Folding an arm of our quadcopter tugs at the leads inside it, and their soldered ends must not feel that. Please design what holds them.

The hollow arm is 8.9 mm wide at the bottom, 8.6 mm higher up, and 8 mm high, with 1.55 mm chamfers in its upper corners. It is open below until a flat cover is welded on. Two ribs on that cover, 3.4 mm apart and 1 mm high, are there to keep your part from sliding.

Up to six leads pass: three of 1.3 mm with PTFE insulation, two of 0.7 mm and, in some arms, one of 0.8 mm. They are already soldered at the motor when they are laid in from below. Each aircraft has four arms, so we need 120,000 a year, for 0 to 40 °C.

Leads that are already soldered can't be threaded through holes, so the grommet has one slit, open below. They are pushed in one above the other, and the welded cover shuts the slit.

It is a soft TPE block with the outline of the arm's hollow, so it can't shift sideways. At 3 mm thick it fits between the two ribs with 0.4 mm to spare. The slit is 0.5 mm wide, narrower than any of the leads, and ends 0.5 mm below the top, which leaves a bridge that keeps the block in one piece.

The stack fits: 3 × 1.3 + 2 × 0.7 + 0.8 = 6.1 mm in a slit 7.5 mm high. The thin leads are held only as far as the rubber closes round them, so their grip needs a pull test. So does that of the thick ones, because PTFE is slippery.

With a slit of 1.3 mm, the size of the thick leads, the grommet would grip nothing: the slit would be no narrower than those leads and 0.5 to 0.6 mm wider than the thin ones, and the block only just fills the hollow. At 0.5 mm, the thick leads press 0.4 mm into the rubber on each side, and the thinnest 0.1 mm. The rubber that they displace bulges along the arm, where there is room for it. The model shows the grommet as moulded, before the leads open the slit.

The model, in CadQuery:

```python
"""Cable grommet. Grips an arm's leads in its slit, so that folding doesn't pull on their ends. Drawn as moulded, before they open the slit."""

import math
import cadquery as cq

WALL = 1.2
DRAFT = math.tan(math.radians(0.8))
ARM_W = 11.5
ARM_H = 10.4
ARM_CHAMFER = 2.2
ARM_WALL = 1.3
GROMMET_T = 3
SLIT_W = 0.5  # the leads are 0.7 to 1.3 thick


def both(half):
    """A whole outline from its +x half."""
    return half + [(-x, y) for x, y in reversed(half)]


def beam_section(depth):
    half, top = ARM_W / 2 - depth, ARM_H - depth * WALL / ARM_WALL
    chamfer, lean = ARM_CHAMFER - depth * 0.5, ARM_H * DRAFT
    return both([(half, -depth), (half - lean, top - chamfer), (half - lean - chamfer, top)])


floor = cq.Workplane("XY", origin=(0, 0, -2)).box(4, 12, WALL + 2, centered=(True, True, False))
slit = cq.Workplane("XY").box(4, SLIT_W, ARM_H - WALL - 0.5, centered=(True, True, False))

grommet = (
    cq.Workplane("YZ")
    .polyline(beam_section(ARM_WALL))
    .close()
    .extrude(GROMMET_T / 2, both=True)
    .cut(floor)
    .cut(slit)
)

result = grommet
```
